Background: in a printer, a lever with the paper bar turns on two short shafts, one at each side. The same shafts carry thin edge guides for narrow paper. One part must serve both sides, so 60,000 a year are needed.

Requirements, measured inward from the side wall's inner face:
- An M3 screw comes through the wall and reaches 5.7 mm into the shaft. It is the only fixing.
- The lever's cheek, with a 5.1 mm hole, runs between 0.8 and 2.0 mm; a shim ring of 5 mm bore lies outside it.
- An edge guide is 0.61 mm sheet with an open-bottomed mouth 4.1 mm wide. It hangs on the shaft by its own weight and must not wander along it.
- Its places are 20.3 mm (parked), 24.7 (in use, left side) and 37.7 (in use, right side). Users move it by hand.
- A user may pull the bar with 10 N at each shaft.

A round 5 mm bar fits the lever's hole with 0.1 mm of play, so I turn the shaft from free-cutting steel of that size, then tumble it.

The guide's mouth is 4.1 mm wide, so it cannot drop over the full bar. Three grooves, 4 mm in diameter, make the only places where it hangs. They are 0.9 wide, which lets a 0.61 sheet swing but not wander. Both working places are cut in every shaft, so left and right are the same part.

The shaft is 41 mm long, which leaves nearly 3 mm beyond the last groove. The M3 thread is 8 mm deep in a 10 mm hole: the screw cannot bottom, and the hole ends well before the first groove. Both ends have a 0.3 mm chamfer. The pull on the bar acts within 2 mm of the wall, so it hardly bends the shaft.

The part in FreeCAD (millimetres):

```python
"""Pivot shaft."""

import FreeCAD as App
import Part
from FreeCAD import Vector

THICK = 1.52
M3 = 3
TAP_DEPTH, DRILL_DEPTH = 8, 10
SIDES = -1, 1
INNER = 142
ROD = 5
PAPER_X = -6.5
NARROW_HALF = 109.3
PIVOT_L = 41
PIVOT_GROOVES = 20.3, *[INNER - THICK - NARROW_HALF - side * PAPER_X for side in SIDES]  # an edge guide parked, and at each edge of 216 wide paper


def turned(*profile):
    """Revolves a profile of (diameter, z) about z."""
    points = [Vector(d / 2, 0, z) for d, z in profile]
    face = Part.Face(Part.makePolygon(points + points[:1]))
    return face.revolve(Vector(0, 0, 0), Vector(0, 0, 1), 360)


def ring_groove(d, z, width=0.7):
    """The ring of metal to cut away for a groove of diameter d, with its middle at z."""
    return turned((d, z - width / 2), (12, z - width / 2), (12, z + width / 2), (d, z + width / 2))


def tapped_end(z, way):
    """A blind M3 thread that goes in from the face at z."""
    steps = (0, 0), (M3, 0), (M3, TAP_DEPTH), (2.5, TAP_DEPTH), (2.5, DRILL_DEPTH), (0, DRILL_DEPTH + 0.75)
    return turned(*[(d, z + way * deep) for d, deep in steps])


shaft = Part.makeCylinder(ROD / 2, PIVOT_L)
rims = [edge for edge in shaft.Edges if isinstance(edge.Curve, Part.Circle)]
shaft = shaft.makeChamfer(0.3, rims)
shaft = shaft.cut(tapped_end(0, 1))
for z in PIVOT_GROOVES:
    shaft = shaft.cut(ring_groove(4, z, 0.9))

result = shaft
Part.show(result)
```
